Each planet of a robot's elbow and shoulder reducer turns on one of these, 1,200 a year, in grease. The aluminium carrier has a 6 mm through hole, 8 mm deep, and from its rear face the planet, 6 mm wide, lies 0.5 to 6.5 mm back with a needle bearing of 6 x 10 x 6 mm inside it; the motor's rotor turns 8.7 mm back. Three planets on 12.75 mm radius share an output of 18 N m at peak, and nothing else keeps planet and bearing from sliding off backward.

The needles have no inner ring, so they run on the pin itself and it must be hard. It is turned from 16MnCr5, case-hardened and ground.

Each pin carries 18 / 0.01275 / 3 = 470 N, 3.5 mm from the carrier. On the journal's 5.97 mm diameter that bends it with 79 MPa, so support at one end is enough and no rear plate is needed.

The front 7 mm and the journal behind it are ground to one diameter, 5.97 mm, which gives the needles running clearance. The front has to pass through the needle bearing before it reaches the carrier: at 6.03 mm, for a press fit in 6 mm holes, it would be 0.03 mm too thick for the 6 mm between the needles. So the carrier's designer is asked to ream the holes to 5.94 mm instead of 6 mm, which gives a press of 0.03 mm; in a 6 mm hole the pin would be loose. The front is chamfered to enter. An 11 mm head, 1.3 mm thick, covers the bearing and stands 0.2 mm behind the planet. It ends 0.7 mm short of the rotor. The pin stops 1 mm inside the carrier's front face, clear of the link that bolts on there.

The model, in FreeCAD:

```python
"""Small planet pin. z = 0 is the carrier's front face and z = -8 its rear face; the pin's head is at the bottom, toward the rotor."""

import FreeCAD as App
import Part
from FreeCAD import Vector

GAP = 0.5
PLAY = 0.03

bearing = (40, 51, 5)
lip = 1.5
width = 6
needle = (6, 10, 6)

# The gearing's levels, from the output face down
race = (-GAP - lip, -GAP - lip - bearing[2])
flange = race[1] - 1
teeth = (flange - GAP, flange - GAP - width)
post = teeth[1] - GAP
wheel = (teeth[0], post - 1)


def turned(diameter, bottom, top, chamfered, chamfer):
    """A cylinder about z between two levels, with a chamfer round its end at the level chamfered."""
    solid = Part.makeCylinder(diameter / 2, top - bottom, Vector(0, 0, bottom))
    rim = [e for e in solid.Edges if abs(e.CenterOfMass.z - chamfered) < 1e-6]
    return solid.makeChamfer(chamfer, rim)


journal, head = needle[0] - PLAY, teeth[1] - 0.2  # the front passes through the needles, so it is no thicker than the journal; the carrier's holes must be reamed to 5.94, not 6, for the press

pin = turned(journal, head, -1, -1, 0.4)
pin_head = turned(needle[1] + 1, wheel[1], head, wheel[1], 0.3)

result = pin.fuse(pin_head).removeSplitter()
Part.show(result)
```
